Scroll and motor of an air shower's blower, estimated at 12 kg together, need one common carrier that floats on four rubber mounts; at 300 booths a year with two blowers each, that makes 600. The mounts hold it 20 mm above the cabinet's floor, with M6 studs 160 mm apart across the shaft and 280 along it. Measured along the shaft from the middle of the mounts, two 2 mm stainless side plates stand across the carrier 24 and 116 mm toward the inlet, each on a flat foot 196 mm wide, and the motor's stainless stand, 150 wide, covers 7 to 127 mm the other way; there is room for 130 mm to each side of the shaft, and the motor turns at 2800 rpm in air of 5 to 40 °C.

The blower's feet all stand between mounts 280 mm apart, so the carrier must be stiff in that direction. It is a channel of 2 mm stainless 304, laser-cut and folded, 204 mm wide, 20 high and 320 long. Taken alone, a flat 2 mm strip of that width (I = 136 mm⁴) would sag 120 x 280³ / (48 x 200 000 x 136) = 2 mm under 120 N. The two edges raise I to about 8200 mm⁴, and the sag falls to 0.03 mm.

The edges point up. Turned down, they would end 2 mm above the cabinet's floor, which leaves the blower little room to sag and rock on its rubber. Between the folds the web is flat for 196 mm, just what the side plates' feet need. The stainless plates and stand can be welded straight onto it. Four 6.6 mm holes take the studs, and the ends run 20 mm past them, so each mount bears on its whole face.

The part in FreeCAD (millimetres):

```python
"""Blower cradle."""

import FreeCAD as App
import Part
from FreeCAD import Vector

PLATE = 2
FLANGE = 20
CLEAR = {3: 3.4, 4: 4.5, 5: 5.5, 6: 6.6, 10: 11}
MOUNT_PITCH = (160, 280)
CRADLE_W = 204
CRADLE_L = 320


def grid(x_pitch, y_pitch, columns=2, rows=2):
    return [Vector((i - (columns - 1) / 2) * x_pitch, (j - (rows - 1) / 2) * y_pitch, 0) for i in range(columns) for j in range(rows)]


def pierce(shape, spots, d, reach=5):
    return shape.cut([Part.makeCylinder(d / 2, 2 * reach, spot - Vector(0, 0, reach)) for spot in spots])


def rounded_block(width, length, bottom, top, radius):
    """Block with its two long bottom edges rounded."""
    block = Part.makeBox(width, length, top - bottom, Vector(-width / 2, -length / 2, bottom))
    edges = [e for e in block.Edges if abs(e.CenterOfMass.z - bottom) < 1e-6 and abs(e.CenterOfMass.y) < 1e-6]
    return block.makeFillet(radius, edges)


def channel(width, depth, length, t):
    # inside bend radius equals the sheet thickness
    outer = rounded_block(width, length, 0, depth, 2 * t)
    inner = rounded_block(width - 2 * t, length, t, depth, t)
    return outer.cut(inner)


cradle = channel(CRADLE_W, FLANGE, CRADLE_L, PLATE)
cradle = pierce(cradle, grid(*MOUNT_PITCH), CLEAR[6])

result = cradle.removeSplitter()
Part.show(result)
```
